Each coil of a dry-type transformer is wound on a former that stays inside it and insulates it from the earthed core leg.

- Datum: the axis of the leg, which is 70 mm wide and 110 mm deep.
- Wedge pairs 8 mm thick and 18 mm wide stand before and behind the leg, 24 mm to each side of its axis, from 24 to 168 mm up the coil.
- The winding measures 76 × 150 mm inside and 205.2 mm high. It lies directly on the former's sides. At front and rear it stands 10 mm off, on profiles that hook over the corners (radius 5 mm) and reach 20 mm inward.
- The coil is 226 mm high, with the winding centred in it.
- An output short circuit presses the winding inward at about 0.6 MPa.
- 10 kV impulse to the leg; hot spots of 220 °C.
- 1,200 a year.

Resin-wetted glass cloth, wound on a rectangular mandrel, gives a rigid tube that bears 220 °C. The wall is 2 mm, so the impulse stresses it at 10 / 2 = 5 kV/mm.

The inside is 72 × 126 mm. That leaves 1 mm at each side, so the coil slides over the leg, and 8 mm at front and rear for the wedges. The outside is 76 × 130 mm with 5 mm corners, which seat the corner profiles.

At front and rear the short-circuit push comes in through those profiles. They overlap the wedges by 15 mm, so the wall is squeezed there rather than bent: 0.6 × 38 × 205 / (15 × 144) = 2.2 MPa. Above the wedges the wall has to span, which is to be tested.

The tube takes the full 226 mm of the coil. It runs 10.4 mm past the winding at each end, which lengthens the surface path to the core.

CAD program (CadQuery, mm):

```python
"""Coil tube."""

import cadquery as cq

LEG_W = 70
STACK = 110
WINDOW_H = 250
BLOCK_T = 12
COIL_H = WINDOW_H - 2 * BLOCK_T
WEDGE_GAP = 8
TUBE_T = 2


def over(outline, build, duct=0):
    """The outline (half width, half depth, corner radius) after winding on a build and laying in a duct."""
    return outline[0] + build, outline[1] + build + duct, outline[2] + build


TUBE_IN = (LEG_W / 2 + 1, STACK / 2 + WEDGE_GAP, 3)
TUBE_OUT = over(TUBE_IN, TUBE_T)


def block(outline):
    """Block of the coil's height with a rounded outline."""
    return (
        cq.Workplane("XY")
        .box(2 * outline[0], 2 * outline[1], COIL_H)
        .edges("|Z")
        .fillet(outline[2])
    )


def make_coil_tube():
    return block(TUBE_OUT).cut(block(TUBE_IN))


result = make_coil_tube()
```
